A depth camera looks out through a notch in a robot's front shell, 30° downward. This part holds it and its dark window and closes the notch. Datum: the ceiling plate's top, at the middle of the rear edge of its front cut-out.

- Ceiling: 2 thick, cut-out 100.6 wide, open to the front; holes for M4 from below at ±35, 15.7 behind.
- Shell: 1 thick, leaning forward 7.5° and bowed to a radius of 1600, its outside 29.4 ahead in the middle at the datum's height. Notch 100 wide, from the shell's lower edge, 5 under the datum, to 35 above the datum at its sides.
- Camera: 90 × 25 × 25, two M3 threads 45 apart in its back, plug 36 off centre.
- Window: 2 thick, bonded on. A flat aerial, 30 × 9, sticks to its back and has a lead.
- A scanner turns below: nothing lower than 8 under the datum.
- 200 a year, with no money for a tool.

The camera's pocket is tilted 30°, the base is level and the sides must follow a leaning shell. Milling would need several settings and a mould isn't allowed for, so it is printed in PA12 powder.

The body is 99.4 mm wide, 0.3 mm short of the notch on each side. Cheeks 1.7 mm thick run forward to the shell and close the gaps beside the window. The sloping face is 50 mm high, so its top tucks behind the notch's upper edge.

The pocket is 91 × 26 mm and 25.5 mm deep, with a 3 mm wall behind it for the camera's two screws and a hole for its plug. A shallow recess, 3 mm deep, makes room for the aerial, and a 4 mm hole for its lead.

Two 5 mm holes in the base take heat-set M4 inserts, since threads in nylon wear. A lip at the front drops about 4 mm into the ceiling's cut-out.

The part in CadQuery (millimetres):

```python
"""Camera housing, in the robot's coordinates: y forward, z up. The brief's datum is at (0, 299.7, 200)."""

import math
import cadquery as cq

SIDES = (1, -1)  # right, left
CLEAR = {3: 3.4, 4: 4.5, 5: 5.5, 6: 6.6, 8: 9}  # clearance holes, ISO 273 medium
SEAM = 0.3
SHELL_TOP = 374
SHELL_NOSE = (352, SHELL_TOP, 7.5)  # y of the bow's apex at this height, and its lean
NOTCH_W = 100
NOTCH_TOP = 235
WINDOW_T = 2
CEILING_Z, CEILING_T = 198, 2
WAIST_TOP = CEILING_Z + CEILING_T
AERIAL, AERIAL_PLUG, AERIAL_UP = (30, 9, 1), (11, 1, 2.5), 6.5  # its size; its socket's place from its middle, and height; how far up the window its middle lies
CAMERA, CAMERA_HOLES, CAMERA_PLUG_X = (90, 25, 25), 45, 36
CAMERA_SILL, CAMERA_TILT, CAMERA_FACE, CAMERA_CHEEK = (307, 196), 30, 49, 1.7
HOUSING_BACK, HOUSING_STEP, HOUSING_SCREWS = 274, 300, [(s * 35, 284) for s in SIDES]


def apex(front, z):
    return front[0] + (z - front[1]) * math.tan(math.radians(front[2]))


CAMERA_PLANE = cq.Workplane(
    cq.Plane(
        (0, *CAMERA_SILL),
        (-1, 0, 0),
        (0, math.cos(math.radians(CAMERA_TILT)), -math.sin(math.radians(CAMERA_TILT))),
    )
).workplane(offset=-WINDOW_T).plane
CAMERA_DEEP, CAMERA_WALL = CAMERA[2] + 0.5, 3

half = NOTCH_W / 2 - SEAM
on_side = lambda up, out: CAMERA_PLANE.toWorldCoords((0, up, out)).toTuple()[1:]
back = -CAMERA_DEEP - CAMERA_WALL
sill, top = on_side(-1, 0), on_side(CAMERA_FACE, 0)

housing = (
    cq.Workplane("YZ")
    .polyline([
        sill,
        top,
        on_side(CAMERA_FACE, back),
        on_side(5, back),
        (HOUSING_BACK, WAIST_TOP + 9),
        (HOUSING_BACK, WAIST_TOP),
        (HOUSING_STEP, WAIST_TOP),
        (HOUSING_STEP, sill[1]),
    ])
    .close()
    .extrude(half, both=True)
)

for side in SIDES:  # cheeks that close the notch
    cheek = (
        cq.Workplane("YZ")
        .workplane(offset=side * (half - CAMERA_CHEEK / 2))
        .polyline([
            sill,
            (apex(SHELL_NOSE, sill[1]) - 1, sill[1]),
            (apex(SHELL_NOSE, NOTCH_TOP) - 1, NOTCH_TOP - SEAM),
            (top[0] - 4, NOTCH_TOP - SEAM),
        ])
        .close()
        .extrude(CAMERA_CHEEK / 2, both=True)
    )
    housing = housing.union(cheek)

camera = (
    cq.Workplane(CAMERA_PLANE)
    .center(0, CAMERA_FACE / 2)
    .rect(CAMERA[0] + 1, CAMERA[1] + 1)
    .extrude(-CAMERA_DEEP)
)
screws = (
    cq.Workplane(CAMERA_PLANE)
    .pushPoints([(s * CAMERA_HOLES / 2, CAMERA_FACE / 2) for s in SIDES])
    .circle(CLEAR[3] / 2)
    .extrude(back)
)
plug = (
    cq.Workplane(CAMERA_PLANE)
    .placeSketch(
        cq.Sketch()
        .push([(-CAMERA_PLUG_X, CAMERA_FACE / 2)])
        .rect(14, 12)
        .reset()
        .vertices()
        .fillet(2)
    )
    .extrude(back)
)
lead = (  # the aerial's lead
    cq.Workplane(CAMERA_PLANE)
    .center(AERIAL_PLUG[0], AERIAL_UP + AERIAL_PLUG[1])
    .circle(2)
    .extrude(back)
)
aerial = (  # room for the aerial
    cq.Workplane(CAMERA_PLANE)
    .center(0, AERIAL_UP + 0.5)
    .rect(AERIAL[0] + 2, AERIAL[1] + 2)
    .extrude(-AERIAL_PLUG[2] - 0.5)
)
inserts = (  # for M4 heat-set inserts
    cq.Workplane("XY")
    .workplane(offset=WAIST_TOP)
    .pushPoints(HOUSING_SCREWS)
    .circle(5 / 2)
    .extrude(8)
)

result = housing.cut(camera).cut(screws).cut(plug).cut(lead).cut(aerial).cut(inserts)
```
